Users of a lifting magnet must be able to read its voltage, power, rated pull and warnings while it hangs on its machine. This part carries that text on the magnet's round steel side, which is 127 mm in diameter and 50.8 mm high, with a 2 mm chamfer at the back edge. The side reaches about 80 °C and is wiped clean of oil and coolant. The text should be readable from one position, without walking round the magnet. 200 a year.

A thin film can follow the curve and needs no holes in the steel, so I choose self-adhesive PET, 0.25 mm thick. It stands 80 °C and wiping. It is cut flat and takes its curve as it is stuck on.

The size is 69.9 x 31.8 mm. Round a 127 mm body that width covers 63°, so its ends fall back only about 9 mm from the middle and all the text faces one reader. Centred on the side, the label leaves 9.5 mm above and below, well clear of the chamfer, where an edge would lift.

The corners have a 2.5 mm radius, because a sharp corner is the first to peel when it is wiped.

The model, in CadQuery:

```python
"""Label. Wrapped on the body's side, centred on +X."""

import math
import cadquery as cq

BODY_D = 127
LABEL_W = 69.9
LABEL_H = 31.8
LABEL_T = 0.25
LABEL_CORNER = 2.5
LABEL_WRAP = math.degrees(LABEL_W / (BODY_D / 2 + LABEL_T / 2))

label = (
    cq.Workplane("XZ")
    .moveTo(BODY_D / 2 + LABEL_T / 2, 0)
    .rect(LABEL_T, LABEL_H)
    .revolve(LABEL_WRAP, (0, 0, 0), (0, 1, 0))
    .rotate((0, 0, 0), (0, 0, 1), -LABEL_WRAP / 2)
    .edges("%LINE and #Z")
    .fillet(LABEL_CORNER)
)

result = label
```
